Some coolant creeps up the spinning shaft of an upright pump toward the motor's seal. Something on the shaft must throw it off before it gets there.

Heights are measured from the tank top.
- Shaft: a plain 27 mm stem without groove or shoulder at this height. Its lower end is 20 mm, and the part goes on from there.
- Place: centred 33 mm below the tank top, level with the column's upper windows, which run from 8.5 to 57.5 mm below.
- Column bore round it: 83 mm.
- Highest coolant level: 60 mm below the tank top.
- Speed 3,450 rpm. It must neither slip down nor lift off the stem.
- Water-based coolant up to 50 °C, with fine chips.
- 3,000 pieces a year.

With no groove or shoulder to hold it, the ring has to grip a plain stem by itself. Nitrile rubber does that and stands up to coolant. A flat ring with straight edges can be die cut from 8 mm sheet, so it needs no mould.

The free bore is 25.4 mm. On the 27 mm stem it stretches by 27 / 25.4, or 6%. Spinning loosens it only a little: 1,200 kg/m³ x (6.5 m/s)² is 0.05 MPa, about 1% of stretch in rubber of 5 MPa stiffness.

The outside is 44 mm free and about 45 mm once the ring is stretched over the stem, so it stands about 9 mm proud. Coolant creeping up meets that step, moves out to the rim and leaves it at π x 0.045 x 57.5 = 8.1 m/s toward the windows. The rim stays 19 mm from the column wall.

At 8 mm thick, its underside lies 37 mm below the tank top, 23 mm above the highest coolant, so it does not churn the tank.

The model, in CadQuery:

```python
"""Splash ring, unstretched. z = 0 is its underside, 37 mm below the tank top; z points up."""

import cadquery as cq

SPLASH_D, SPLASH_T, SPLASH_BORE = 44, 8, 25.4

result = (
    cq.Workplane("XY")
    .circle(SPLASH_D / 2)
    .circle(SPLASH_BORE / 2)
    .extrude(SPLASH_T)
)
```
